One support holds a robot's safety link, main fuse, radio switch and aerial beside a frame rail.

x runs toward the rail, y along it and z up. Places in mm:
- Rail: upright face at x = 47, M4 threads at y = 38 and 83, z = -18.
- Link socket: its back lies at x = 0, M3 threads at y = 14.5 and 33.5, z = 15. The link is pulled upward by hand with up to 100 N, 11 mm outside x = 0.
- Switch: stands at z = 0, M3 at (19, 67) and (19, 87). Five thin leads pass down at (19, 77).
- Aerial: stands at z = 0, M4 stud at (35, 30).
- Fuse holder: hangs below, M4 threads at (12, 37) and (24, 23).

All screws must be reachable with the rail in place. A single piece is needed.

The fixings lie on three planes: an upright one for the socket, a level one for switch, fuse and aerial, and an upright one at the rail. One strip of sheet with two bends joins them, and for a single piece laser cutting and folding need no tooling.

It is 3 mm 5052-H32, which folds well at a 3 mm inside radius. The deck is 93 mm long. One flange rises 24 mm for the socket, and the other drops 26 mm against the rail.

Pulling the link bends the deck near the rail: 100 N x 55 mm = 5.5 N m, or about 40 MPa, far below yield.

The leads have a 9 mm hole between the switch's screws. Beyond the socket the rising flange is cut down to 10 mm by a notch, then slopes back up to full height.

CAD program (FreeCAD, mm):

```python
"""Link bracket."""

import FreeCAD as App
import Part
from FreeCAD import Vector

TUBE = 20
FRAME_W = 370
FRAME_H = 170
SKID_T = 5
FRAME_TOP = SKID_T + FRAME_H
TOP_Z = FRAME_TOP - TUBE / 2  # middle of the top rails
OUTER_X = FRAME_W / 2
INNER_X = OUTER_X - TUBE
CLEAR = {3: 3.4, 4: 4.5, 5: 5.5, 6: 6.6, 8: 9}  # ISO 273 medium
BRACKET_T, BRACKET_R, BRACKET_Y, BRACKET_L = 3, 3, 32, 93
DECK_Z, DECK_X, BRACKET_DOWN, BRACKET_UP, BRACKET_SLOT = 183, 118, 157, 207, (48, 54)
BRACKET_SCREW_YS = (70, 115)
LINK_Y = 56
LINK_SCREW_Z = 198
LINK_SCREW_PITCH = 19
FUSE_AT = (136, 62)
FUSE_SCREWS = ((-6, 7), (6, -7))
SWITCH_AT = (137, 109)
SWITCH_SCREW_PITCH = 20
AERIAL_AT = (153, 62)
DOWN = Vector(0, 0, -1)
LEFT = Vector(-1, 0, 0)
RIGHT = Vector(1, 0, 0)
SIDES = (-1, 1)  # toward smaller and larger y


def prism(points, along):
    """The solid swept by a polygon."""
    return Part.Face(Part.makePolygon(points + points[:1])).extrude(along)


def hole_at(at, way, d, depth):
    return Part.makeCylinder(d / 2, depth, Vector(*at), way)


def round_bends(sheet, corners, radius):
    """Round the edges along y that pass through these (x, z) corners."""
    middles = [Vector(x, BRACKET_L / 2, z) for x, z in corners]
    edges = [e for e in sheet.Edges if any((e.CenterOfMass - m).Length < 0.001 for m in middles)]
    return sheet.makeFillet(radius, edges)


BRACKET_W, BRACKET_RISE, BRACKET_DROP = INNER_X - DECK_X, BRACKET_UP - DECK_Z, DECK_Z - BRACKET_DOWN
BRACKET_NOSE = 10  # height left of the rising flange at its notch
FUSE_HOLES = [(FUSE_AT[0] + u, FUSE_AT[1] + v) for u, v in FUSE_SCREWS]
SWITCH_HOLES = [(SWITCH_AT[0], SWITCH_AT[1] + s * SWITCH_SCREW_PITCH / 2) for s in SIDES]
LINK_HOLE_YS = [LINK_Y + s * LINK_SCREW_PITCH / 2 for s in SIDES]
DECK_HOLES = [(x - DECK_X, y - BRACKET_Y, CLEAR[d]) for places, d in ((FUSE_HOLES + [AERIAL_AT], 4), (SWITCH_HOLES, 3), ([SWITCH_AT], 8)) for x, y in places]

# folded sheet: rising flange, deck, dropping flange
upper = [(BRACKET_T, BRACKET_RISE), (BRACKET_T, 0), (BRACKET_W, 0), (BRACKET_W, -BRACKET_DROP)]
lower = [(0, BRACKET_RISE), (0, -BRACKET_T), (BRACKET_W - BRACKET_T, -BRACKET_T), (BRACKET_W - BRACKET_T, -BRACKET_DROP)]
bracket = prism([Vector(x, 0, z) for x, z in upper + lower[::-1]], Vector(0, BRACKET_L, 0))
bracket = round_bends(bracket, [upper[1], lower[2]], BRACKET_R)
bracket = round_bends(bracket, [lower[1], upper[2]], BRACKET_R + BRACKET_T)

# notch and link screws in the rising flange
notch = [(BRACKET_SLOT[0], BRACKET_RISE), (BRACKET_SLOT[0], BRACKET_NOSE), (BRACKET_SLOT[1], BRACKET_NOSE), (BRACKET_L, BRACKET_RISE)]
cuts = [prism([Vector(0, y, z) for y, z in notch], RIGHT * BRACKET_T)]
for y in LINK_HOLE_YS:
    cuts.append(hole_at((0, y - BRACKET_Y, LINK_SCREW_Z - DECK_Z), RIGHT, CLEAR[3], BRACKET_T))
for x, y, d in DECK_HOLES:
    cuts.append(hole_at((x, y, 0), DOWN, d, BRACKET_T))
for y in BRACKET_SCREW_YS:
    cuts.append(hole_at((BRACKET_W, y - BRACKET_Y, TOP_Z - DECK_Z), LEFT, CLEAR[4], BRACKET_T))

result = bracket.cut(cuts).removeSplitter()
Part.show(result)
```
